Close the lower end of the steering column's neck, which faces away from the driver and holds a sensor. The end face is 130 across, with an open bore of 96.

With x across and y upward from the neck's axis: the neck is held in a fork whose inner faces are at x ±62, and a cross web's upper face lies at y -12. Cables enter the bore below that web, so that part must stay open. The cover can be fixed anywhere on the end face's rim. It comes off when the sensor is set, takes no load beyond a knock, and is in plain view in a damp glasshouse. We build 50 tractors a year.

A flat plate is enough, because the end face is flat and nothing loads it. I use 3 mm S235, laser cut, tumbled for soft edges and powder coated.

The outline starts as the neck's own 130 circle. Its sides are cut straight, 123.4 apart, which leaves 0.3 to each face of the fork. The lower edge is straight at y -12, in line with the web, so the cables' way into the bore stays free.

Three 5.5 holes for M5 screws lie 56 from the axis, near the middle of the rim between bore and outside. One is at the top and one on each side, so the cover is held round its whole arc and comes off with one key.

The model, in CadQuery:

```python
"""Neck cover."""

import cadquery as cq

NECK_D = 130
FORK_HALF = 62
COVER_CUT = -12
NECK_COVER_T = 3
NECK_COVER_SCREWS = [(-56, 0), (0, 56), (56, 0)]
CLEAR = {3: 3.4, 4: 4.5, 5: 5.5, 6: 6.6, 8: 9, 10: 11, 12: 13.5}

blank = (
    cq.Workplane("XY")
    .moveTo(0, (COVER_CUT + NECK_D) / 2)
    .rect(2 * (FORK_HALF - 0.3), NECK_D - COVER_CUT)
    .extrude(NECK_COVER_T)
)

cover = (
    cq.Workplane("XY")
    .circle(NECK_D / 2)
    .extrude(NECK_COVER_T)
    .intersect(blank)
    .cut(
        cq.Workplane("XY")
        .pushPoints(NECK_COVER_SCREWS)
        .circle(CLEAR[5] / 2)
        .extrude(NECK_COVER_T)
    )
)

result = cover
```
